A flat steel lid closes the cable outlet box on a robot's turning body, and the joint must keep out shop dust and splashes. Measured from one corner of the lid's bounding rectangle, the lid is 187 × 98 mm with 21 mm corner radii. The box's mouth spans 18 to 168 mm along and 18 to 82 mm across, with 14 mm corners. Four M5 screws stand at 28 and 159 mm along, 9 and 90 mm across. The box's rim is left as cast, and the lid is 3 mm thick and stands 2 mm above it when closed. Dealers open it to change cables. Design the seal between them; we need 3,000 a year.

An as-cast rim is uneven, and four screws 131 mm apart can't press a thin lid down hard between them. The seal therefore has to be thick and soft: closed-cell NBR sponge, 3 mm as cut and 2 mm when closed, which takes up the casting's roughness without machining the rim.

It follows the lid's outline outside and the mouth inside, a band 16 to 19 mm wide. The 5.5 mm screw holes lie within that band and leave at least 5 mm of sponge on each side, so water at a screw still has to cross the seal to get in. With the holes in it, the screws also locate the gasket when the lid is refitted. A steel-rule die cuts outline, window and holes together.

The part in OpenSCAD (millimetres):

```openscad
// Lid gasket. It lies on z = 0; the corner from which the brief measures is at x = -96, y = 138, with along as x and across as y.

$fn = 96;

SPONGE = 3;
CLEAR = 5.5;

// [u0, u1, v0, v1, r]
OUTLET_MOUTH = [-78, 72, 156, 220, 14];
OUTLET_LID = [-96, 91, 138, 236, 21];
OUTLET_SCREWS = [for (u = [-68, 63], v = [147, 228]) [u, v]];

thickness = SPONGE;
eps = 0.01;

module oblong(size) {
    r = size[4];
    hull()
        for (u = [size[0] + r, size[1] - r], v = [size[2] + r, size[3] - r])
            translate([u, v])
                circle(r);
}

difference() {
    linear_extrude(thickness)
        oblong(OUTLET_LID);

    translate([0, 0, -eps])
        linear_extrude(thickness + 2 * eps)
            oblong(OUTLET_MOUTH);

    for (p = OUTLET_SCREWS)
        translate([p[0], p[1], -eps])
            cylinder(d = CLEAR, h = thickness + 2 * eps);
}
```
